Last intermediate gear of a door-lock drive. It turns on a fixed Ø1.2 pin between a nickel-plated brass plate (height 0) and a boss at 6.1 mm.

Requirements:
- Driven by a pinion of 10 teeth, module 0.2, 20 degrees, shift +0.55, tips Ø2.58, at 5.0 centres, whose teeth end at height 2.5. Ratio 4.
- Drives a wheel of 30 teeth, module 0.3, shift -0.55, tips Ø9.36, at 5.85 centres, from 2.5 to 5.7. Ratio 3.33. That wheel slides on from above.
- A screw head, Ø2.4 and 0.4 high, sits on the plate 3.5 mm from the pin.
- When the bolt hits its stop the gear passes 105 mN m, as a blow, in either direction.
- The fine mesh loses contact if its centres grow by more than 0.1 mm.
- Humid indoor air, greased once; 500,000 a year.

The blow decides the material. On a pinion of 1.35 mm pitch radius, 105 mN m is 78 N, and the flanks need a hard skin over a tough core. So the part is 16MnCr5, metal injection moulded and case-hardened.

The pinion has 9 teeth with a shift of 0.55, which leaves 0.48 mm of steel round the 1.25 mm bore. The wheel has 40 teeth and is 1.5 mm wide.

The wheel sweeps over the screw head, so a 0.6 mm sleeve keeps it 0.2 mm clear when the gear rests on the plate. It is drawn in the middle of its end play, with the wheel at 0.7 mm and 0.3 mm clear. Only the sleeve's 2.1 mm end rubs on the plate. A wider shoulder behind it takes the gates, where their stubs touch nothing, and still clears the screw head sideways.

A ring pocket in the wheel's front evens the section and holds grease. The bore is kept to -0.02/+0.04 mm, and the pinion's top is chamfered for the output wheel.

The part in CadQuery (millimetres):

```python
"""Third cluster. Its sleeve runs on the plate and lifts the wheel over a screw's head; the gates lie on the shoulder behind the sleeve.
Levels count from the back of the housing; the plate's face, height 0 in the brief, is at MOTOR_Z = 5.0."""

import math
import cadquery as cq

BACK_WALL = 1.2
LEAD_IN = 0.3
SMALL_LEAD_IN = 0.1
STAGES = [(0.2, 10, 36, 1.0), (0.2, 10, 40, 1.1), (0.2, 10, 40, 1.5), (0.3, 9, 30, 3.2)]
PRESSURE_ANGLE = 20
SHIFT, PINION_ADDENDUM, TIP_CLEARANCE, BACKLASH = 0.55, 1.45, 0.07, 0.05  # the first two in modules
GAP, END_PLAY = 0.3, 0.1  # between wheels and walls, and at each end of a hub
THICK_PIN = (1.2, 13)
THICK_PLAY = 0.05
SLEEVE_D = 2.1
SHOULDER_D = 3.9
CORING_R, CORING_WIDE, CORING_SHARE = 2.7, 1.0, 0.4  # ring pocket that evens a steel wheel's section
GATE_SUNK = 0.3
PLATE_T = 0.8
PLATE_SCREW_HEAD_H = 0.4
WHEEL_1_Z = BACK_WALL + GAP
WHEEL_2_Z = WHEEL_1_Z + STAGES[0][3] + GAP
PLATE_Z = WHEEL_2_Z + STAGES[1][3] + GAP
MOTOR_Z = PLATE_Z + PLATE_T
WHEEL_3_Z = MOTOR_Z + PLATE_SCREW_HEAD_H + GAP
WHEEL_4_Z = WHEEL_3_Z + STAGES[2][3] + GAP
COLLAR_Z = WHEEL_4_Z + STAGES[3][3]
PINION_3_TOP = COLLAR_Z + LEAD_IN
CENTRES = [module * (small + large) / 2 for module, small, large, _ in STAGES]


def ring(points):
    """The profile of (radius, level) points, turned about the Z axis."""
    return cq.Workplane("XZ").polyline(points).close().revolve(360, (0, 0, 0), (0, 1, 0))


def bore(diameter, mouth, floor, lead_in=LEAD_IN):
    """The room of a hole from the level mouth to the level floor, with its lead-in."""
    r, way = diameter / 2, math.copysign(lead_in, floor - mouth)
    return ring([(0, mouth), (r + lead_in, mouth), (r, mouth + way), (r, floor), (0, floor)])


def tooth_outline(z, module, teeth, shift, tip_r, root_r, thinning=0):
    """Involute teeth with full round roots at the level z, the first on +x; shift and thinning are in modules."""
    angle, pitch = math.radians(PRESSURE_ANGLE), 2 * math.pi / teeth
    base_r = module * teeth / 2 * math.cos(angle)
    half = (math.pi / 2 + 2 * shift * math.tan(angle) - thinning) / teeth + math.tan(angle) - angle
    rolls = [math.sqrt((tip_r / base_r) ** 2 - 1) * (k / 7) ** 0.8 for k in range(8)]
    flank = [(base_r * math.hypot(1, roll), half - roll + math.atan(roll)) for roll in rolls]

    def at(r, turn):
        return r * math.cos(turn), r * math.sin(turn)

    outline = cq.Workplane("XY", origin=(0, 0, z)).moveTo(*at(base_r, -half))
    for k in range(teeth):
        mid = k * pitch
        outline = (
            outline.spline([at(r, mid - turn) for r, turn in flank[1:]], includeCurrent=True)
            .threePointArc(at(tip_r, mid), at(tip_r, mid + flank[-1][1]))
            .spline([at(r, mid + turn) for r, turn in flank[-2::-1]], includeCurrent=True)
            .threePointArc(at(root_r, mid + pitch / 2), at(base_r, mid + pitch - half))
        )
    return outline.close()


def tip_radii(stage):
    """Of pinion and wheel; the wheel's tips reach to where the pinion's involute begins."""
    module, small, large, _ = STAGES[stage]
    angle = math.radians(PRESSURE_ANGLE)
    return module * (small / 2 + PINION_ADDENDUM), math.hypot(module * large / 2 * math.cos(angle), CENTRES[stage] * math.sin(angle))


def pinion_teeth(stage, z):
    (module, teeth, _, _), (tip_r, mate_r) = STAGES[stage], tip_radii(stage)
    return tooth_outline(z, module, teeth, SHIFT, tip_r, CENTRES[stage] - mate_r - TIP_CLEARANCE)


def wheel_teeth(stage, z):
    (module, _, teeth, _), (mate_r, tip_r) = STAGES[stage], tip_radii(stage)
    return tooth_outline(z, module, teeth, -SHIFT, tip_r, CENTRES[stage] - mate_r - TIP_CLEARANCE, BACKLASH / module)


def end_chamfer(radius, end, way, size=LEAD_IN):
    """What a chamfer takes off teeth or a shaft of that radius, at the level end, which faces up (way 1) or down (-1)."""
    return ring([(radius - size, end), (radius + size, end), (radius + size, end - 2 * way * size)])


def coring(face_z, wide, way=1):
    """The ring pocket in the front face (way 1) or back face (-1) of a wheel of that width."""
    depth = CORING_SHARE * wide
    mouth = CORING_WIDE / 2
    floor = mouth - depth / math.tan(math.radians(80))
    floor_z = face_z - way * depth
    return ring([(CORING_R - mouth, face_z), (CORING_R + mouth, face_z), (CORING_R + floor, floor_z), (CORING_R - floor, floor_z)])


def cluster(stage, wheel_z, top):
    """The wheel of one stage with the pinion of the next, whose teeth are chamfered where the next wheel slides on."""
    wheel_top = wheel_z + STAGES[stage][3]
    return (
        wheel_teeth(stage, wheel_z).extrude(wheel_top - wheel_z)
        .union(pinion_teeth(stage + 1, wheel_top).extrude(top - wheel_top))
        .cut(end_chamfer(tip_radii(stage + 1)[0], top, 1))
        .cut(coring(wheel_top, STAGES[stage][3]))
    )


foot = MOTOR_Z + END_PLAY
under_wheel = cq.Workplane("XY", origin=(0, 0, WHEEL_3_Z))
sleeve = under_wheel.circle(SLEEVE_D / 2).extrude(-(WHEEL_3_Z - foot))
shoulder = under_wheel.circle(SHOULDER_D / 2).extrude(-(WHEEL_3_Z - foot - GATE_SUNK))

result = (
    cluster(2, WHEEL_3_Z, PINION_3_TOP)
    .union(sleeve)
    .union(shoulder)
    .cut(bore(THICK_PIN[0] + THICK_PLAY, foot, PINION_3_TOP, SMALL_LEAD_IN))
)
```
